The robot wipes hard floors behind its suction inlet with a soft pad, which you're asked to specify. It sticks to the flat underside of a loose ABS plate, 68 by 32 mm with 3 mm corners. Two small windows go through the plate, each about 5 mm wide, so don't count on full contact there.

The plate floats: its underside can lie anywhere from 1.0 to 5.8 mm above the floor. Only the weight of plate and pad presses down, some 0.04 N, so the pad must wipe without dragging. Owners take the plate off and rinse it with the pad in place, and peel the pad off when it's worn. First fitting takes 200,000 a year, spares not counted.

With only 0.04 N behind it, the pad has to touch everywhere without being squeezed flat. Felt does that: its loose fibres follow the floor and hold fine dust. I cut it from self-adhesive sheet with a simple die.

The outline repeats the plate's, 68 by 32 mm with 3 mm corners, so the whole plate wipes and no hard edge shows.

Thickness follows from the plate's travel. Under 1 mm the pad would hang clear of the floor. At 2 mm the plate can still sink 1 mm as the felt wears or the floor dips, and can rise 3.8 over bumps. A thicker pad would give up some of that rise. The adhesive must stand rinsing and still peel; that is to be tested.

The model, in CadQuery:

```python
"""Mop pad."""

import cadquery as cq

MOP_SIZE = (68.0, 32.0, 2.0)
MOP_CORNER = 3.0

result = (
    cq.Workplane("XY")
    .box(*MOP_SIZE, centered=(True, True, False))
    .edges("|Z")
    .fillet(MOP_CORNER)
)
```
